A knee servo sits between the front and rear plates of a robot's thigh. This bracket holds its lower lug and ties the plates together there. A stronger one at the upper lug takes most of the thigh's twist. The datum is the middle of the line through the lug's two holes, on the lug's face toward the servo's bottom.

- Lug: 2.5 mm thick, holes for M3 screws 5 mm to either side. The servo's case begins 4.25 mm above the hole line.
- Thigh plates: inner faces 47.5 mm apart, each with two M3 screw holes 9.5 and 19.5 mm from the datum face, toward the servo's bottom.
- The plates end 6 mm below the hole line.
- A shin plate swings past 30.5 mm from the datum face.
- At stall, 2.9 N m, the servo pushes its two lugs, 49 mm apart, toward opposite plates.
- Two a year, one for each leg.

A U does both jobs: its web carries the lug and its flanges lie against the thigh plates. It is laser-cut from 1.5 mm 5052-H32 and bent twice.

At stall each lug pushes with 2.9 N m / 49 mm = 59 N, straight along the web toward a plate. Across a screw hole, 6.6 × 1.5 mm of metal remain, so the stress there is 6 MPa. The flange that is pulled off its plate bends, and that counts for more. The edge of its nearer nut, 5.5 mm wide, lies 6 mm from the middle of the web's thickness. If this flange took the whole load, it would bear 59 N × 6 mm / (10 × 1.5² / 6 mm³) = 94 MPa, about half of the 193 MPa at which 5052-H32 yields. The other bracket takes the twist, so this one can stay thin.

The strip is 10 mm wide but not centred on its holes. It reaches 4 mm toward the servo, which leaves 0.25 mm to the case, and 6 mm the other way, level with the ends of the plates. The flanges are 26 mm deep and stay 4.5 mm clear of the shin.

All holes lie far enough from the bends to be lasered in the flat, so nothing is drilled afterwards. At 3.4 mm they let the bracket settle between servo and plates.

The model, in FreeCAD:

```python
"""Knee bracket."""

import FreeCAD as App
import Part
from FreeCAD import Vector

STRIP = 1.5
HEAVY_STRIP = 2
BRACKET_T = 3
M3_CLEAR = 3.4
PAIR = 10  # between the two screws of a bracket's flange
SPLINE_TOP = 43
HORN_Z = SPLINE_TOP + 2
PIVOT_GAP = 0.5
FORK = HORN_Z + HEAVY_STRIP + PIVOT_GAP  # inside width of thigh and shin
KNEE_STRIP, KNEE_HOLE_EDGE, KNEE_FLANGE, KNEE_SCREW = 10, 4, 26, 9.5
KNEE_BRACKETS = {"Knee bracket": STRIP, "Upper knee bracket": BRACKET_T}  # the upper one takes most of the thigh's twist


def rounded_block(left, right, bottom, top, width, radius):
    """A block from y = 0 to width, with its two bottom edges along y rounded."""
    block = Part.makeBox(right - left, width, top - bottom, Vector(left, 0, bottom))
    edges = [e for e in block.Edges
             if abs(e.CenterOfMass.z - bottom) < 1e-6 and abs(e.CenterOfMass.y - width / 2) < 1e-6]
    return block.makeFillet(radius, edges)


def channel(left, right, height, width, t, inside=None):
    """A U, with its web on z = 0 and its outer faces at x = left and right."""
    radius = inside or t
    outer = rounded_block(left, right, 0, height, width, radius + t)
    inner = rounded_block(left + t, right - t, t, height, width, radius)
    return outer.cut(inner)


t = KNEE_BRACKETS["Knee bracket"]
inside = None

bracket = channel(-FORK / 2, FORK / 2, KNEE_FLANGE, KNEE_STRIP, t, inside)
bracket.translate(Vector(0, -KNEE_HOLE_EDGE, 0))

holes = [Part.makeCylinder(M3_CLEAR / 2, t + 2, Vector(x, 0, -1)) for x in (-PAIR / 2, PAIR / 2)]
holes += [Part.makeCylinder(M3_CLEAR / 2, FORK + 2, Vector(-FORK / 2 - 1, 0, z), Vector(1, 0, 0))
          for z in (KNEE_SCREW, KNEE_SCREW + PAIR)]
for hole in holes:
    bracket = bracket.cut(hole)

result = bracket
Part.show(result)
```
